The arched back of a hand-held controller has a battery bay, and this lid closes it and comes off, with the rest left shut, when the battery is changed. Measured rearward and up from the middle of the back, the surface to be continued crests at 17.5 mm with radii of 205 mm lengthwise and 23 mm across; the opening's front edge leans from (-20, 6.2) to (-30, 18.5), its rear edge is at 63, and its side rims are about 33 mm apart inside and 7.2 mm up at the middle, from where they fall toward both ends on a radius of 537 mm. A pocket in the right rim, 8 mm long, centred at 45 and about 1.2 mm deep, lets a pick in under the lid's edge. Below lies a 1.2 mm deck with its top at 1.5 mm and two slots 8.4 mm wide and 2 mm long, whose outer edges are at -21 and 47; the battery carries a 28 x 14 mm foam pad, centred at 5 with its top at 11.9 mm, which must be pressed down 0.6 mm, and 20,000 lids are needed a year.

The lid has to continue a doubly curved surface, hold the battery down and snap off again. ABS, injection-moulded with a 2 mm wall, gives both the skin and the springy arms. A slide in the mould frees each barb. The lid's ends stand 0.2 mm clear of the opening.

Two arms, 8 mm wide, reach through the slots and hook outward under the deck. The curve leaves the front arm about 14 mm long and the rear one only 9.7 mm, so their barbs are 0.8 and 0.6 mm. Bending strains them by 1.5 x 1.7 x 0.8 / 14² = 1.0% and 1.5 x 1.6 x 0.6 / 9.7² = 1.5%, which ABS should stand repeatedly at a rounded root. Sharp corners at the skin can double the strain there, so each root has a 0.5 mm radius on both sides. The skin falls away by 0.4 mm from the middle of an arm to its sides; a flat foot, 4 mm long and about 0.5 mm deep, gives the radius an even face to run into. The barbs' upper faces slope, so prising up the lid's edge with a pick releases them.

Two cross ribs end at 11.3 mm and press the pad from 2 to 1.4 mm. The foam still yields if the battery swells. Four guides, 32.8 mm apart over their outer faces, centre the lid between the rims. A shallow nail notch lies near the front.

CAD program (build123d, mm):

```python
"""Battery lid."""

from build123d import *

ALONG_Y = Rot(-90, 0, 0)
WALL, RIB, DRAFT, PLAY = 2, 1.2, 0.6, 0.2
BALL_R = 24
BAND_R = 530
CROWN_Z, CROWN_R, CROWN_ACROSS = 17.5, 205, 23
LID_FRONT, LID_CORNER, LID_BACK, LID_EDGE = -30, -20, 63, 7.2
DECK_Z = 1.5
GUIDE_Y = 16.4
HOOKS = [(-21, -1, 0.8), (47, 1, 0.6)]
HOOK_W = 8
HOOK_T = 0.9
ROOT = 0.5  # radius at the snap arms' roots, and depth of the feet that it runs into
CELL = (44, 20.5, 8.3)
CELL_X = 5
PAD_GAP = 1.4


def turned(*profile):
    """A solid about Z from (radius, z) corners."""
    with BuildPart() as body:
        with BuildSketch(Plane.XZ):
            Polygon(*profile, align=None)
        revolve(axis=Axis.Z)
    return body.part


def crown(inset):
    """The arched back."""
    return Pos(0, 0, CROWN_Z - CROWN_R) * ALONG_Y * Solid.make_torus(CROWN_R - CROWN_ACROSS, CROWN_ACROSS - inset)


def band_zone(low, high):
    """All that lies between two heights over a lengthwise arc of radius BAND_R that crests at the origin."""
    return Pos(0, 0, -BAND_R) * ALONG_Y * turned((BAND_R + low, -30), (BAND_R + high, -30), (BAND_R + high, 30), (BAND_R + low, 30))


def lid_zone(gap):
    with BuildPart() as zone:
        with BuildSketch(Plane.XZ):
            Polygon((LID_CORNER + gap, LID_EDGE - 1), (LID_CORNER + gap, 0), (LID_BACK - gap, 0), (LID_BACK - gap, CROWN_Z + 1), (LID_FRONT + gap, CROWN_Z + 1), align=None)
        extrude(amount=BALL_R, both=True)
        add(band_zone(LID_EDGE, 30), mode=Mode.INTERSECT)
    return zone.part


catch = DECK_Z - RIB - 0.05
with BuildPart() as fittings:
    for x, out, bite in HOOKS:
        arm = ((0.7, 20), (0.5, DECK_Z + 0.7), (0, DECK_Z + 0.2), (0, catch), (bite, catch - 0.5), (bite, catch - 0.8),
               (0.35 - HOOK_T, catch - 3.6), (-HOOK_T, catch - 3.6), (-0.25 - HOOK_T, 20))
        with BuildSketch(Plane.XZ):
            Polygon(*((x + out * u, z) for u, z in arm), align=None)
        extrude(amount=HOOK_W / 2, both=True)
        with BuildSketch(Plane.XZ):  # the arm's foot, flat across the curved skin
            Polygon((x - 2, 21), *((x + u, ((CROWN_R - WALL - ROOT) ** 2 - (x + u) ** 2) ** 0.5 + CROWN_Z - CROWN_R) for u in (-2, 2)), (x + 2, 21), align=None)
        extrude(amount=HOOK_W / 2, both=True)
    fillet([e for e in fittings.edges().filter_by(Axis.Y) for x, *_ in HOOKS if abs((e @ 0.5).X - x) < 1.5 and (e @ 0.5).Z > 5], ROOT)  # both sides of each root
    with BuildSketch(Plane.XY.offset(DECK_Z + CELL[2] + 0.1 + PAD_GAP)):  # ribs on the cell's pad
        with Locations((CELL_X - 12, 0), (CELL_X + 12, 0)):
            Rectangle(1.1, 16)
    extrude(amount=12, taper=-DRAFT)
    with BuildSketch(Plane.XY.offset(DECK_Z + 2)):  # guides inside the side rims
        with Locations((2, 0)), GridLocations(14, 2 * GUIDE_Y - 4, 2, 2):
            Rectangle(1, 4)
    extrude(amount=14, taper=-DRAFT)
    add(crown(WALL / 2), mode=Mode.INTERSECT)
with BuildPart() as lid:
    add(crown(0))
    add(lid_zone(PLAY), mode=Mode.INTERSECT)
    add(crown(WALL), mode=Mode.SUBTRACT)
    add(fittings.part)
    with BuildSketch(Plane.XY.offset(CROWN_Z - 1.8)):  # nail notch
        with Locations((LID_CORNER + 1, 0)):
            SlotOverall(11, 3.5, rotation=90)
    extrude(amount=2, mode=Mode.SUBTRACT)

result = lid.part
```
